- The visible front of a desk-shaped machine base: an apron over the knee space, and the fronts of two legs.
- Heights are from the floor, sideways sizes from the centre line, depths from the front face.
- The base is 1800 mm wide. A deck lies above, with its underside at 648.
- The knee space is 1500 wide and reaches up to 543, where a sheet soffit joins from behind.
- The legs' side sheets stand behind it at ±750 and ±900. Their bottom plates lie at 68 and begin 48 behind the front.
- A drawer with its slides, 566 wide and 36 high, passes through at 574. Its front is 600 × 56.
- A control recess, 69 × 263 inside, sits behind it at 827 to the right, 472 high. Its window is 68 × 262, which hides the recess's edges.
- It takes knocks from knees and chairs, but no machine load. Hands touch its edges.
- 100 a year.

This is the face that the user sees and touches, so I make apron and both legs from one sheet: three sheets would leave two seams to grind flush. It is 2 mm DC01, laser-cut and bent once.

The sheet is 1800 mm wide and ends at 647, 1 mm under the deck. At 113 it bends 45 degrees and runs back to 45 mm deep at 68, which closes each leg down to its bottom plate. The knee opening cuts this lip away between the legs and has 30 mm corner radii.

The drawer opening is 566 × 42, which gives the drawer 3 mm above and below and stays hidden behind its front. It leaves a bar only 10 mm high over the knee space; the soffit behind stiffens it. All cut edges are broken by 0.3 mm.

The part in CadQuery (millimetres):

```python
"""Fascia. The apron and the fronts of both legs, in one sheet."""

import math

import cadquery as cq

EDGE_BREAK = 0.3  # on pieces that are too large to tumble
WIDTH = 1800
DECK_Z = 660
DECK_T = 12
SKIN = 2
SKIN_TOP = DECK_Z - DECK_T - 1
KNEE_W, KNEE_TOP, KNEE_R = 1500, 543, 30
LEG_LOW = 68
LEG_CHAMFER = 45
RECESS_X = 827
RECESS_Z = 472
RECESS_W = 68
RECESS_H = 262
DRAWER_W = 540
DRAWER_H = 36
DRAWER_Z = 574
SLIDE_T = 13
CHEEK_X = DRAWER_W / 2 + SLIDE_T

BEND_Z = LEG_LOW + LEG_CHAMFER
BACK_BEND_Z = BEND_Z + SKIN * math.tan(math.radians(22.5))
LEAN = SKIN * math.sqrt(0.5)


def rounded(x, z, width, height, r, depth):
    """A block with rounded corners, from the front of the sheet backwards."""
    return (
        cq.Workplane("XZ")
        .center(x, z)
        .rect(width, height)
        .extrude(-depth)
        .edges("|Y")
        .fillet(r)
    )


def is_cut_edge(edge):
    """True along the cuts, not across the sheet or along the bend."""
    crosses = abs(edge.Length() - SKIN) < 0.001
    along_bend = edge.BoundingBox().xlen > 100 and abs(edge.Center().z - BEND_Z) < 2 * SKIN
    return not crosses and not along_bend


# Bent sheet, the inside radius is its thickness
fascia = (
    cq.Workplane("YZ")
    .polyline([
        (0, SKIN_TOP),
        (0, BEND_Z),
        (LEG_CHAMFER, LEG_LOW),
        (LEG_CHAMFER + LEAN, LEG_LOW + LEAN),
        (SKIN, BACK_BEND_Z),
        (SKIN, SKIN_TOP),
    ])
    .close()
    .extrude(WIDTH / 2, both=True)
    .edges(cq.selectors.NearestToPointSelector((0, 0, BEND_Z)))
    .fillet(2 * SKIN)
    .edges(cq.selectors.NearestToPointSelector((0, SKIN, BACK_BEND_Z)))
    .fillet(SKIN)
)

fascia = (
    fascia
    .cut(rounded(0, KNEE_TOP / 2, KNEE_W, KNEE_TOP, KNEE_R, 2 * LEG_CHAMFER))
    .cut(rounded(0, DRAWER_Z, 2 * CHEEK_X, DRAWER_H + 6, 2, SKIN))
    .cut(rounded(RECESS_X, RECESS_Z, RECESS_W, RECESS_H, 12, SKIN))
)

# A chamfer on both sides of every cut
fascia = fascia.edges().filter(is_cut_edge).chamfer(EDGE_BREAK)

result = fascia
```
